- Insulates the coils of a 200 V servo motor from the steel of one stator slot; class F winding, dipped in resin.
- Twelve per motor, 240,000 a year.
- Datum: shaft axis, with x along a tooth's centreline. The stack is 54 mm long.
- The slot lies between two teeth 30° apart. Each has a side 5.5 mm off its centreline, from x = 40 to 53. The slot's floor is square to each tooth at x = 53, out to 9.8 mm off its centreline, and runs straight across between those two points. The tooth's shoe overhangs the slot at x = 40, out to 8.1 mm off the centreline.
- Plastic bobbin halves come in from both ends afterwards. Their skirts reach 26.5 mm deep and leave 0.25 mm beside the slot's walls at the mouth.
- A winding needle passes through the slot's opening and needs 2.4 mm.

The two bobbin skirts reach 53 mm of a 54 mm stack, so 1 mm in the middle has no plastic between wire and steel. A liner that runs the whole length without a joint covers it.

I cut it from 0.2 mm film on a steel-rule die and crease it hot over a form of the slot. The film is PET faced with aramid paper, for class F. At 0.2 mm it leaves 0.05 for the skirts to slide in.

One strip follows the whole slot: under one shoe, down the tooth, across the floor and back to the other shoe. No cut edge then lies behind a coil. The lips end 9.4 mm off each tooth's centreline, 1.3 past the flat underside of the shoe, and leave about 2.5 mm open for the needle. The creases have small radii, so the film doesn't crack.

CAD program (CadQuery, mm):

```python
"""Slot liner."""

import math
import cadquery as cq

CORE_DRAFT = 3
SHEET_T = 0.5
SHEETS = 108
STACK_L = SHEET_T * SHEETS
TEETH = 12
TOOTH_W = 11
SLOT_IN = 40
SLOT_OUT = 53
SLOT_FLAT = 9.8
LINER_T, LINER_LIP = 0.2, 9.4  # slot insulation, unbroken from shoe to shoe and from end to end


def polar(radius, angle):
    return radius * math.cos(math.radians(angle)), radius * math.sin(math.radians(angle))


def spun(points, angle):
    c, s = polar(1, angle)
    return [(x * c - y * s, x * s + y * c) for x, y in points]


def lean(height, angle=CORE_DRAFT):
    return height * math.tan(math.radians(angle))


def liner_line(inset):
    """A line along the slot liner, from lip to lip, inset from the slot wall."""
    side = [
        (SLOT_IN + inset, LINER_LIP),
        (SLOT_IN + inset, TOOTH_W / 2 + inset),
        (SLOT_OUT - inset, TOOTH_W / 2 + inset),
        (SLOT_OUT - inset, SLOT_FLAT - lean(inset, 90 / TEETH)),
    ]
    return side + spun([(x, -y) for x, y in side[::-1]], 360 / TEETH)


outer = liner_line(0)
inner = liner_line(LINER_T)
lips = [cq.Edge.makeLine(cq.Vector(*outer[i]), cq.Vector(*inner[i])) for i in (0, -1)]

outer_wire = cq.Wire.makePolygon([cq.Vector(*p) for p in outer]).fillet(2 * LINER_T)
inner_wire = cq.Wire.makePolygon([cq.Vector(*p) for p in inner]).fillet(LINER_T)
profile = cq.Wire.assembleEdges(
    outer_wire.Edges() + [lips[1]] + inner_wire.Edges()[::-1] + [lips[0]]
)

result = cq.Workplane("XY").add(profile).toPending().extrude(STACK_L)
```
